- Fixed magnetic pole of a small AC solenoid valve. It closes the front end of the plunger's guide tube, lets pilot air out and anchors the coil's nut.
- Datum: the pole face, with distances measured forward.
- Steel guide tube: bore 7.3 mm, outside 8.9 mm, ends at 5 mm; the joint must be airtight.
- Steel plunger: 7.2 mm across, lands on the pole face after 0.5 mm of travel. A 2.5 mm rubber pad, flush in its centre, must then shut the air outlet.
- The outlet, forward through the nut, may not be narrower than the 1 mm pilot orifice.
- Copper shading ring in the pole face: bore 4.1, outside 6, length 1.9 mm. The plunger must not strike it.
- Coil: bore 9.1 mm, front end at 17.5 mm. Its M8x0.75 nut, threaded 5.6 mm deep, pulls with about 310 N.
- Air up to 8 bar, oil-free; -10 to 50 °C, splashing water.
- 20,000 a year.

The core must carry magnetic flux, resist splashing water and join a steel tube airtight. Ferritic stainless 430 does all three, and the round shape is turned from bar.

A 7.26 mm spigot, 5 mm long, enters the tube, whose end meets an 8.9 mm shoulder for the weld. The body keeps that diameter, so the coil slides over both.

The ring's groove splits the pole into 12.4 mm² inside and 11.2 mm² outside, so the delayed and undelayed fluxes have similar areas. The ring is pressed onto the 4.15 mm inner pole. The groove is 2 mm deep, which puts the copper 0.1 mm below the face.

The vent is 1.2 mm wide at the pole. A lip 0.1 mm high around it bites into the pad as the steel faces meet. From the front the hole is 2.5 mm, because a 1.2 mm drill would otherwise go 19 diameters deep.

The body stops 0.6 mm short of the coil's end, so the nut clamps the coil and not the core. At the thread relief the pull gives 310 / 32.5 = 9.5 MPa.

The part in CadQuery (millimetres):

```python
"""Core."""

from math import radians, tan
import cadquery as cq

M8F = 8
VALVE_L = 50
VALVE_X = 168
END = VALVE_L / 2
PILOT_L = 21
PLATE_T = 1.5
COIL_L = 29
PILOT_X = VALVE_X - END - PILOT_L
COIL_X = PILOT_X - PLATE_T - COIL_L
SEAT_Z = 5
PLUNGER_L = 17.5
LIFT = 0.5
BITE = 0.1
GUIDE = 8.9
GUIDE_BORE = 7.3
GUIDE_L = 18
CORE_X = PILOT_X + SEAT_Z - PLUNGER_L - LIFT
CORE_L, CORE_SPIGOT = CORE_X - COIL_X + 5, CORE_X - PILOT_X + GUIDE_L
SHADING_BORE = 4.1
POLE, POLE_GROOVE, POLE_L = SHADING_BORE + 0.05, 6.2, 2
CORE_SEAT = [(1.6, -BITE), (2, 0), (GUIDE_BORE - 0.04, 0), (GUIDE_BORE - 0.04, CORE_SPIGOT), (GUIDE, CORE_SPIGOT)]
CORE_STUD = [(GUIDE, CORE_L - 5.6), (M8F, CORE_L - 5.6), (M8F, CORE_L - 0.5), (M8F - 1, CORE_L)]
CORE_RELIEF, VENT, VENT_WAY = (6.9, CORE_L - 5.6, CORE_L - 4), 1.2, (2.5, CORE_L - 4)


def spin(line):
    """Revolves (diameter, z) points, closed to the axis."""
    line = [(0, line[0][1]), *line, (0, line[-1][1])]
    points = list(dict.fromkeys((d / 2, z) for d, z in line))
    return cq.Workplane("XZ").polyline(points).close().revolve(360, (0, 0), (0, 1))


def sleeve(inner, outer, z0, z1):
    return cq.Workplane("XY", origin=(0, 0, z0)).circle(outer / 2).circle(inner / 2).extrude(z1 - z0)


root, z0, z1 = CORE_RELIEF
vent_d, vent_depth = VENT_WAY
vent_tip = vent_depth + vent_d / 2 * tan(radians(90 - 140 / 2))
vent = spin([(0, CORE_L - vent_tip), (vent_d, CORE_L - vent_depth), (vent_d, CORE_L)])

result = (
    spin(CORE_SEAT + CORE_STUD)
    .faces(">Z").workplane(origin=(0, 0, CORE_L)).hole(VENT)
    .cut(sleeve(root, GUIDE + 1, z0, z1))
    .cut(sleeve(POLE, POLE_GROOVE, 0, POLE_L))
    .cut(vent)
)
```
